- Job: closes the opening in one side of a portable generator's body and carries a sound-absorbing sheet.
- Datum: x outward from the body's middle plane, y along the body, to the left as seen from outside, z up from the floor.
- Opening: y -32 to 212.5, z 57 to 379.5, with rounded corners; the two at the y 212.5 end are cut off at a slant. A ledge of the shell, 9 wide and 3 below the skin, runs round inside it. The body's skin bulges to x 157 at z 225; the cover must continue it.
- The shell offers two M5 threads, mouths at x 145.2, at (y 0, z 91.5) and (174.5, 91.5).
- It also has two rubber grommets, bore 4.5, outer face at x 138.5, at (0, 358) and (150, 358).
- Sheet: foam 210 x 180 x 5, centred on (90, 222), with 3.6 holes at ±92, ±76 from there. Push-on clips for 4 mm pins are to hand.
- A hose passes inside, below z 190: stay beyond x 142 there.
- Outdoors, rain, warm air inside. 30,000 a year.

The cover has to look like part of the body and come off with a screwdriver. I mould it in polypropylene with a 2.8 mm wall that follows the body's curve. Its edge stays about 0.9 mm inside the opening all round.

Two pegs at the top push into the grommets. They are 4.9 mm at the tip against a 4.5 mm bore, so the rubber grips them. Only the bottom then needs screws. Each sits in a 14 mm well whose 2.8 mm floor rests on the shell's thread at x 145.2, so tightening does not bend the skin.

Inside, a 1.5 mm rib frames the foam with 0.5 mm of play a side, and four 3.95 mm pins take the clips. The pins end at x 145.8, clear of the hose. Wells, pegs, pins and rib all point along x and taper, so the cover leaves a plain two-part mould without slides.

The model, in build123d:

```python
"""Far cover. It is drawn with the brief's x, and mirrored at the end to the body's -x side, where it lies."""

import functools
import math
from build123d import *

DRAFT = 1  # degrees, mouldings
CLEAR = {3: 3.4, 3.5: 3.9, 4: 4.5, 4.2: 4.6, 5: 5.5, 6: 6.6, 8: 9}  # clearance hole for each screw
SIDES = (1, -1)
WAYS = {"X": Vector(1, 0, 0), "Y": Vector(0, 1, 0), "Z": Vector(0, 0, 1)}
PLANES = {"X": Plane.YZ, "Y": Plane.XZ, "Z": Plane.XY}  # a sketch across X is drawn in (y, z), across Y in (x, z), across Z in (x, y)
WALL = 2.8
FAR = 300  # beyond the housing
WAIST_Y = 195
WAIST = [(0, 11.5, 20), (134, 14, 11), (155.5, 35.5, 14), (157.5, 225, 55), (155, 345, 22), (136.5, 389, 20), (110.5, 425.5, 7), (0, 429.5, 52)]
KNUCKLE = [(0, 12.1, 20), (121, 14.4, 14), (155, 58, 20), (156.8, 225, 55), (154.3, 343, 22), (135.8, 388, 20), (109, 425.1, 9), (0, 429, 52)]
KNUCKLE_Y = [230, 229, 229, 230, 231, 228, 214, 224]  # where each corner turns into the end cap's slope
RIM = [(0, 45, 20), (115, 45, 9), (146.5, 86, 10), (151, 225, 55), (148, 329, 19), (133, 367, 18), (107, 385.5, 15), (0, 388, 50)]
RIM_ROUND = 5
END_Y = 267  # half the length
COVER_EDGE = [(175, 57, 14), (212.5, 89.5, 18), (212.5, 329, 34), (176, 379.5, 10)]  # y, z, radius
FAR_COVER_FRONT = -32
COVER_GAP = 0.9
COVER_SCREWS = [(-174.5, 91.5), (174.5, 91.5)]
FAR_COVER_SCREWS = [(0, 91.5), COVER_SCREWS[1]]
COVER_PEGS = [(0, 358), (150, 358)]
COVER_WELL, COVER_SEAT_X, GROMMET_X = 14, 148, 136.5
LINING_AT, LINING_X = (90, 222), 153.8
LINING_SIZE, LINING_PINS = (210, 180), [(sy * 92, sz * 76) for sy in SIDES for sz in SIDES]
SIDE_X = 120  # the side walls lie beyond this


def outline(corners, r=0):
    """A sketch through corners (u, v) or (u, v, radius); r rounds those that name no radius."""
    spots, ends, edges = [Vector(c[0], c[1]) for c in corners], [], []
    for k, (here, corner) in enumerate(zip(spots, corners)):
        radius = corner[2] if len(corner) > 2 else r
        if radius <= 0:
            ends.append((here, None, here))
            continue
        back, on = (spots[k - 1] - here).normalized(), (spots[(k + 1) % len(spots)] - here).normalized()
        half = math.acos(back.dot(on)) / 2
        leg = radius / math.tan(half)
        ends.append((here + back * leg, here + (back + on).normalized() * (radius / math.sin(half) - radius), here + on * leg))
    for k, (start, middle, end) in enumerate(ends):
        if (start - ends[k - 1][2]).length > 1e-6:
            edges.append(Edge.make_line(ends[k - 1][2], start))
        if middle is not None:
            edges.append(Edge.make_three_point_arc(start, middle, end))
    return Face(Wire(edges))


def grown(corners, by):
    """Anticlockwise corners (u, v, radius), moved outward."""
    spots, out = [Vector(c[0], c[1]) for c in corners], []
    for k, (here, corner) in enumerate(zip(spots, corners)):
        a, b = (here - spots[k - 1]).normalized(), (spots[(k + 1) % len(spots)] - here).normalized()
        spot = here + Vector(a.Y + b.Y, -a.X - b.X) * (by / (1 + a.dot(b)))
        out.append((spot.X, spot.Y, max(corner[2] + math.copysign(1, a.cross(b).Z) * by, 0.5) if corner[2] else 0))
    return out


def both(half):
    """The corners of a right half, from the bottom up, and their mirror image."""
    return [*half, *((-c[0], *c[1:]) for c in reversed(half) if c[0])]


def oblong(u0, v0, u1, v1, r=0):
    return outline([(u0, v0), (u1, v0), (u1, v1), (u0, v1)], r)


def tile(w, h, r=0, at=(0, 0)):
    return oblong(at[0] - w / 2, at[1] - h / 2, at[0] + w / 2, at[1] + h / 2, r)


def disc(d, at=(0, 0)):
    return Face(Wire.make_circle(d / 2, Plane(origin=(*at, 0))))


def discs(d, spots):
    return [disc(d, at) for at in spots]


def laid(sketch, axis, at):
    return Pos(WAYS[axis] * at) * (PLANES[axis] * sketch)


def prisms(sketches, axis, start, end, draft=0):
    """Sketches extruded along an axis; with draft they narrow from start to end."""
    way, out = WAYS[axis] * (end - start), []
    for sketch in sketches if isinstance(sketches, list) else [sketches]:
        solid = Solid.extrude(laid(sketch, axis, start), way)
        if draft:
            walls = [f for f in solid.faces() if abs(f.normal_at().dot(WAYS[axis])) < 0.5]
            solid = solid.draft(walls, Plane(WAYS[axis] * start, z_dir=way), draft)
        out.append(solid)
    return out


def pocket(sketches, axis, start, end, draft=0):
    add(prisms(sketches, axis, start, end, draft), mode=Mode.SUBTRACT)


def within(solids, body):
    return [s for solid in solids for s in (solid & body).solids()]


def sunk(rings, depth):
    """Rings of corners, moved into the body that they bound."""
    out = []
    for i, ring in enumerate(rings):
        row = []
        for j, here in enumerate(ring):
            along = [(rings[k][j] - here) * (k - i) for k in (i - 1, i + 1) if 0 <= k < len(rings)]
            normals = [a.cross(b).normalized() for a in along for b in (here - ring[j - 1], ring[(j + 1) % len(ring)] - here)]
            mean = sum(normals, Vector()) / len(normals)
            row.append(here - mean * (depth / mean.dot(mean)))
        out.append(row)
    for end, near in ((0, 1), (-1, -2)):
        a, b, c = rings[end][:3]
        square = (b - a).cross(c - a)
        out[end] = [p + (q - p) * ((a - p).dot(square) / (q - p).dot(square)) for p, q in zip(out[end], out[near])]
    return out


def blended(rings, blends, depth=0):
    """A loft through rings of corners (x, y, z, reach of the corner's round), rounded at each inner ring over the shares (before, after) of its flanks; depth gives the body that far inside."""
    spots = [[Vector(*c[:3]) for c in ring] for ring in rings]
    rows = []
    for ring, corners in zip(sunk(spots, depth) if depth else spots, rings):
        row = []
        for j, here in enumerate(ring):
            back, on = ring[j - 1] - here, ring[(j + 1) % len(ring)] - here
            reach = corners[j][3] - depth / math.tan(math.radians(back.get_angle(on)) / 2)
            row += [here + back * min(reach / back.length, 0.47), here, here + on * min(reach / on.length, 0.47)]
        rows.append([*row, row[0]])
    between = lambda i, k, share: [p + (q - p) * share for p, q in zip(rows[i], rows[k])]
    bands, last = [], rows[0]
    for i, (before, after) in enumerate(blends, 1):
        if before < 1:
            bands.append([last, between(i, i - 1, before)])
        last = between(i, i + 1, after)
        bands.append([between(i, i - 1, before), rows[i], last])
    if not blends or blends[-1][1] < 1:
        bands.append([last, rows[-1]])
    spans = [span for j in range(0, len(rows[0]) - 1, 3) for span in (slice(j, j + 3), slice(j + 2, j + 4))]
    faces = [Face.make_bezier_surface([row[span] for row in band]) for band in bands for span in spans]
    faces += [Face(Wire([Edge.make_bezier(*row[span]) for span in spans])) for row in (rows[0], rows[-1])]
    return Solid(Shell(faces)).fix()


@functools.cache
def hull(depth=0):
    """The body of shells and caps together, or what lies that far inside it."""
    def end(way):
        rings = [[(x, way * WAIST_Y, z, r) for x, z, r in WAIST], [(x, way * y, z, r) for (x, z, r), y in zip(KNUCKLE, KNUCKLE_Y)], [(x, way * (END_Y - depth), z, r) for x, z, r in RIM]]
        if depth:
            rings[2] = [(*(p + (q - p) * (c[1] - k[1]) / (way * END_Y - k[1]) for p, q in zip(k[:3], (c[0], way * END_Y, c[2]))), c[3]) for k, c in zip(*rings[1:])]
        crest = [(x, way * END_Y, z, c[2]) for (x, z, _), c in zip(grown(both(RIM), -RIM_ROUND), both(RIM))]
        return [both(ring) for ring in rings] + ([] if depth else [crest])
    blends = [(0.008, 0.45), (0.35, 0.12)] + ([] if depth else [(0.12, 1)])
    return blended(end(-1)[::-1] + end(1), [b[::-1] for b in blends[::-1]] + blends, depth)


def cover_corners(side):
    return both(COVER_EDGE) if side > 0 else [*COVER_EDGE, (FAR_COVER_FRONT, COVER_EDGE[-1][1], 12), (FAR_COVER_FRONT, COVER_EDGE[0][1], 12)]


def outward(sketches, tip, draft=DRAFT):
    """Ribs, bosses and wells that widen from their tip to the side wall."""
    return prisms(sketches, "X", tip, WAIST[3][0] + 5, -draft)


def side_wells(spots, seat, d):
    """Tubes that run in from the side wall to the seat of a screw."""
    return within(outward(discs(d + 2 * WALL - 1, spots), seat - WALL), hull(WALL / 2))


def side_cover(side):
    screws = COVER_SCREWS if side > 0 else FAR_COVER_SCREWS
    with BuildPart() as p:
        add(outward(outline(grown(cover_corners(side), -COVER_GAP - 0.6)), SIDE_X))
        add(hull(), mode=Mode.INTERSECT)
        add(hull(WALL), mode=Mode.SUBTRACT)
        add(side_wells(screws, COVER_SEAT_X, COVER_WELL))
        add(within(outward(discs(4.9, COVER_PEGS), GROMMET_X - 8, DRAFT / 2), hull(WALL / 2)))  # pegs for the grommets
        frame = tile(LINING_SIZE[0] + 4, LINING_SIZE[1] + 4, 6, LINING_AT) - tile(LINING_SIZE[0] + 1, LINING_SIZE[1] + 1, 4.5, LINING_AT)
        pins = [Pos(*LINING_AT) * pin for pin in discs(3.95, LINING_PINS)]
        add(within(outward(frame.face(), LINING_X - 4) + outward(pins, LINING_X - 8, DRAFT / 2), hull(WALL / 2)))  # a rib round the lining, and the pins of its clips
        pocket(discs(COVER_WELL, screws), "X", COVER_SEAT_X, FAR / 1.7, -DRAFT)
        pocket(discs(CLEAR[5], screws), "X", 0, FAR)
    return p.part


right_hand = side_cover(-1)
with BuildPart() as p:
    mirror(right_hand, Plane.YZ)

result = p.part
```
